To lock a lamp's arm, the user turns a handle that runs down a steel stud and squeezes a friction joint. This part is the nut of that handle. The stud stands 10 mm out of the joint's flat face, which is 45 mm across, and is threaded M6 from 1 mm above the face, with two flats 5 mm apart along the thread. The part bears on a spring washer, 12 mm outside and 6.4 mm inside, sunk so that it is flush with the face when pressed flat. The handle's arm has a round root, 7.9 mm across and 10 mm long, set square to the stud, with its tip 51 mm from the stud's axis. Fingers need at least 15 mm between arm and face. Normal effort is 13 N; a careless 150 N at the tip must not strip or crack it. It is seen and polished; 2,000 a year.

The hub is turned from C360 brass, which polishes well and runs on a greased steel thread. Its 12 mm stem matches the washer.

The M6 thread is 12 mm deep, so the stud's tip has 2 mm left when the joint is tight. Good grease makes the squeeze greater: at a friction of 0.10 in the thread and under the stem, the torque is 0.94 mm times the squeeze, so 150 N gives 150 x 51 / 0.94 = 8.1 kN. Over 8.3 mm of engaged thread, with half of the cylinder at pitch diameter in shear, that would be about 117 N/mm². The stud's flats take away about a quarter of the thread and raise it to some 155, which the brass bears, for C360 shears at over 200.

A 16 mm ball tops the stem, centred 21 mm above the face, which leaves 17 mm under the arm for fingers. The arm's 8 mm socket runs 3 mm past the axis, so the root, which is soft-soldered in, is held over its full 10 mm and 5 mm of brass remains behind it. The socket clears the end of the thread's core hole by 3 mm.

CAD program (OpenSCAD, mm):

```openscad
// Lever hub.

$fn = 96;

PITCH = [[2, 0.4], [2.5, 0.45], [3, 0.5], [4, 0.7], [6, 1], [10, 1], [15, 1]];  // M2 to M6 coarse; M10 and M15 fine
HUB_D = 12;
HUB_BALL_D = 16;
HUB_CENTRE = 21;
HUB_TAP = 12;
LEVER_SEAT = 7;
LEVER_HOLE = 8;
LEVER_SHANK = 10;
THREAD_D = 6;
THROAT_R = 1.5;
eps = 0.01;

// How far from its centre a ball is 2 r across.
function rise(radius, r) = sqrt(radius^2 - r^2);

// Points on an arc from angle a up to, but without, angle b.
function arc(centre, radius, a, b) =
    let (steps = ceil(abs(b - a) / 360 * $fn))
    [for (i = [0:steps - 1])
        let (t = a + (b - a) * i / steps)
        centre + radius * [cos(t), sin(t)]];

// A blind thread, with its core hole drilled two pitches deeper.
module tapped_hole(d, depth) {
    pitch = lookup(d, PITCH);
    translate([0, 0, -eps]) {
        cylinder(d = d, h = depth + eps);
        cylinder(d = d - pitch, h = depth + 2 * pitch + eps);
    }
}

r = HUB_BALL_D / 2;
stem = HUB_D / 2;

// The throat's fillet touches the stem at the height of its own centre,
// and the ball on the line between the two centres.
drop = rise(r + THROAT_R, stem + THROAT_R);
throat = HUB_CENTRE - drop;
tilt = atan2(drop, stem + THROAT_R);

module hub() {
    rotate_extrude()
        polygon(concat(
            [[0, 0], [stem, 0]],
            arc([stem + THROAT_R, throat], THROAT_R, 180, 180 - tilt),
            arc([0, HUB_CENTRE], r, -tilt, 0),
            arc([0, HUB_CENTRE], r, 0, 90),
            [[0, HUB_CENTRE + r]]
        ));
}

module lever_hole() {
    translate([LEVER_SEAT - LEVER_SHANK, 0, HUB_CENTRE])
        rotate([0, 90, 0])
            cylinder(d = LEVER_HOLE, h = r - LEVER_SEAT + LEVER_SHANK + eps);
}

difference() {
    hub();
    tapped_hole(THREAD_D, HUB_TAP);
    lever_hole();
}
```
